The headset rests on top of the wearer's head through a crown that a knob lowers by 20 mm. Design its shell; 150 a year. Heights are from the temple line, with the crown fully up.

- Arch: runs over the head from ear to ear, 48 mm wide, its inner face on an 84.7 mm radius about height 24. Its two halves leave a gap of 44 mm at the top, under the cap, and the heads of four screws stand 2.4 mm in from its inner face. The crown moves down from under it.
- Cap on the arch: an ellipse, 110 mm across the head and 76 mm along it.
- Two fixed guide pins, 9 mm, hang inside the cap, 20 mm before and behind the centre, from height 124 down to 94.
- Centre: an M6 screw turns but doesn't rise. A 6 mm long brass nut, its top at 123.5, moves the crown. A 9 mm washer under the screw's end, at 97.5, stops the nut; the head of the small screw that holds it reaches down to 94.3.
- Below: a 56 mm plate, 3 mm thick, is glued on with its underside at 93.5. It has holes for the pins and the screw's end, and carries the pad, 5 mm of foam.

A hard twist on the knob is 2 N m. The shell is seen from all sides and should feel light.

Two domes, sleeves and a nut seat in one light shell call for moulding, in white ABS with 1.8 mm walls.

The domes have a 64 mm radius and stand before and behind the arch. A valley between them clears the arch by 0.5 mm at each side and the cap by 0.3 mm. Its floor lies 3.2 mm under the arch.

The nut is melted into a tower that rises inside the cap. This keeps the screw's lower end out of the pad when the crown is up.

Two sleeves with 9.5 mm bores run on the guide pins and stop the shell from turning: 2 N m over 40 mm is 50 N on each. They reach up to 121.5, so with the crown 20 mm down they still hold about 7 mm of pin. That short hold is the price of a low cap.

A round rib of 21.5 mm radius backs the plate. The rim sweeps from high in front to low behind.

At the sides, midway between the domes, the rim stays high. A lower rim, at 56.5, would lie 32 mm under the pad, and the shell would be 112 mm wide inside there. A head 155 mm wide and round on top measures 2 × √(77.5² − 45.5²) = 125 mm at that depth, so it would meet the rim while the pad was still about 8 mm above it. The rim therefore lies at 72 or higher from 30 mm before the centre to 30 mm behind it: at 72 the shell is 109 mm wide inside and the head 96 mm.

CAD program (CadQuery, mm):

```python
"""Crown shell. Its nut stands in a tower inside the top cap, so that the spindle stays above the plate that carries the pad."""

import math
import cadquery as cq

WALL = 3  # the plate that is glued on below
DRAFT = 3
ARCH_HALF = 24
ARCH_Z = 24
GUIDE_Y = 20
GUIDE_D = 9
SLEEVE_TOP = 121.5
LOBE_R = 64
LOBE_AT = (28, 62)
LOBE_WALL = 1.8
BRIDGE_R = 81.5
TOP_CAP = (55, 38)
CROWN_RIM = [(-120, 98), (-63, 75), (-30, 72), (30, 72), (66, 49)]  # high between the lobes, so that the head meets the pad first
NUT_Z = 123.5
NUT_L = 6
CROWN_FOOT = 93.5
CROWN_RIB_R = 21.5
SIDES = (1, -1)


def sin(degrees):
    return math.sin(math.radians(degrees))


def cos(degrees):
    return math.cos(math.radians(degrees))


def tan(degrees):
    return math.tan(math.radians(degrees))


def polar(r, degrees, centre=(0, 0)):
    return (centre[0] + r * cos(degrees), centre[1] + r * sin(degrees))


def turned(profile):
    """A solid of revolution about z from (radius, z) points."""
    return cq.Workplane("XZ").polyline(profile).close().revolve(360, (0, 0, 0), (0, 1, 0))


def arch_room(radius):
    return cq.Workplane("XZ", origin=(0, 150, ARCH_Z)).circle(radius).extrude(300)


GUIDES = [(0, s * GUIDE_Y) for s in SIDES]


def crown_form(inset=0):
    """Two lobes with a valley between them for the arch and the cap."""
    r, (y, z) = LOBE_R - inset, LOBE_AT
    lobe = (
        cq.Workplane("XZ")
        .moveTo(*polar(r, DRAFT, (0, z)))
        .threePointArc(polar(r, 45, (0, z)), (0, z + r))
        .lineTo(0, z - 24)
        .lineTo(r / cos(DRAFT) + 24 * tan(DRAFT), z - 24)
        .close()
        .revolve(360, (0, 0, 0), (0, 1, 0))
    )
    width, flare = 2 * (ARCH_HALF + 0.5 + inset), 80 * tan(1)
    a, b = (half + 0.3 + inset for half in TOP_CAP)
    arch = (
        cq.Workplane("XY", origin=(0, 0, z))
        .rect(200, width)
        .workplane(offset=80)
        .rect(200 + 2 * flare, width + 2 * flare)
        .loft()
    )
    cap = (
        cq.Workplane("XY", origin=(0, 0, z))
        .ellipse(a, b)
        .workplane(offset=80)
        .ellipse(a + flare, b + flare)
        .loft()
    )
    valley = arch.union(cap).cut(arch_room(BRIDGE_R - inset))
    left, right = (lobe.rotate((0, 0, 0), (0, 0, 1), -90 * s).translate((0, s * y, 0)) for s in SIDES)
    return left.union(right).cut(valley)


def over_crown_rim():
    """All that lies over the crown's wavy rim."""
    reach = -CROWN_RIM[0][0]
    return (
        cq.Workplane("YZ")
        .spline(CROWN_RIM, tangents=[polar(1, -36), (1, 0)])
        .lineTo(reach, CROWN_RIM[-1][1])
        .lineTo(reach, 150)
        .lineTo(-reach, 150)
        .close()
        .extrude(LOBE_R + 30)
        .mirror("YZ", union=True)
    )


def crown_bores():
    """The way of the spindle with the seat of its nut, and the way of a guide pin."""
    seat, r = NUT_Z - NUT_L, GUIDE_D / 2 + 0.25
    return (turned([(0, CROWN_FOOT), (5.2, CROWN_FOOT), (4.9, seat), (3.5, seat), (3.5, NUT_Z), (0, NUT_Z)]),
            turned([(0, CROWN_FOOT), (r + 0.3, CROWN_FOOT), (r, SLEEVE_TOP), (0, SLEEVE_TOP)]))


foot, bridge, seat = CROWN_FOOT + WALL, ARCH_Z + BRIDGE_R - LOBE_WALL / 2, NUT_Z - NUT_L
rib = turned(
    [(CROWN_RIB_R - 0.6, foot), (CROWN_RIB_R + 0.6, foot), (CROWN_RIB_R + 0.7, bridge), (CROWN_RIB_R - 0.7, bridge)]
).intersect(arch_room(BRIDGE_R - LOBE_WALL / 2))
tower = turned([(0, foot), (6.9, foot), (7, bridge), (6.7, seat + 1.5), (6, seat + 2), (5.9, NUT_Z), (0, NUT_Z)])
sleeve, (spindle_way, guide_way) = GUIDE_D / 2 + 2.1, crown_bores()
guide_sleeve = turned([(0, foot), (sleeve - 0.1, foot), (sleeve, bridge - 1), (sleeve - 0.25, SLEEVE_TOP), (0, SLEEVE_TOP)])

crown = (
    crown_form()
    .cut(crown_form(LOBE_WALL))
    .intersect(over_crown_rim())
    .union(rib)
    .union(tower)
    .cut(spindle_way)
)
for x, y in GUIDES:
    crown = crown.union(guide_sleeve.translate((x, y, 0))).cut(guide_way.translate((x, y, 0)))

result = crown
```
